A gripper hangs from its hoist by a short box beam laid across two girders. This piece is the beam's lower plate.

- Datum: the beam's centre. The girders' top strips are 50 mm wide, with middle lines 289 mm either side; the plate may reach their outer edges at 314 mm.
- Four M10 bolts come up through the 8 mm strips, at 289 mm along and 40 mm across from the centre. They are 20 mm long and have 2 mm washers.
- A lifting boss of 70 mm diameter stands at the centre. Two 4 mm upright webs run lengthwise, their outer faces 80 mm either side of the middle line. The top sheet's mid-plane lies 78 mm above this plate's.
- The hoist can lift 9.8 kN.
- Water must not stand in the beam. Two a year.

The bolts can't be reached from above once the beam is closed, so the plate itself has to hold their threads. That sets its thickness. With strip and washer taken off, 10 mm of each bolt is left, and a 10 mm plate gives M10 one full diameter of thread for 2.5 kN a bolt.

In plan it is 628 × 200 mm, which covers both strips and leaves room to weld outside the webs. Two slots, 180 × 90 mm, drain the beam. They lie between boss and bolts and stay well inside the webs.

Where a slot reaches its full width, 107 mm from the centre, the lift bends the beam with 0.9 kN m, which is 11 kN in this plate. The 110 × 10 mm that remains sees 10 MPa. I laser-cut it from S355 and tap it after welding.

The model, in build123d:

```python
"""Beam sole."""

from build123d import *

def either(*values):
    return [side * v for v in values for side in (-1, 1)]


WEB_X, WEB_T = 260, 4
STRIP_W = 50
STRIP_X = WEB_X + WEB_T + STRIP_W / 2
OUTER_X = WEB_X + WEB_T + STRIP_W
BEAM_W = 200
BEAM_SOLE_T = 10
BEAM_HOLES = (122, 184, 246)
BEAM_SCREW_Y = 40

with BuildPart() as sole:
    with BuildSketch():
        RectangleRounded(2 * OUTER_X, BEAM_W, 8)
        with Locations([(x, 0) for x in either(BEAM_HOLES[0] + 30)]):
            SlotOverall(180, 90, mode=Mode.SUBTRACT)  # drains the beam
    extrude(amount=BEAM_SOLE_T)
    with GridLocations(2 * STRIP_X, 2 * BEAM_SCREW_Y, 2, 2):
        Hole(10 / 2)

result = sole.part
```
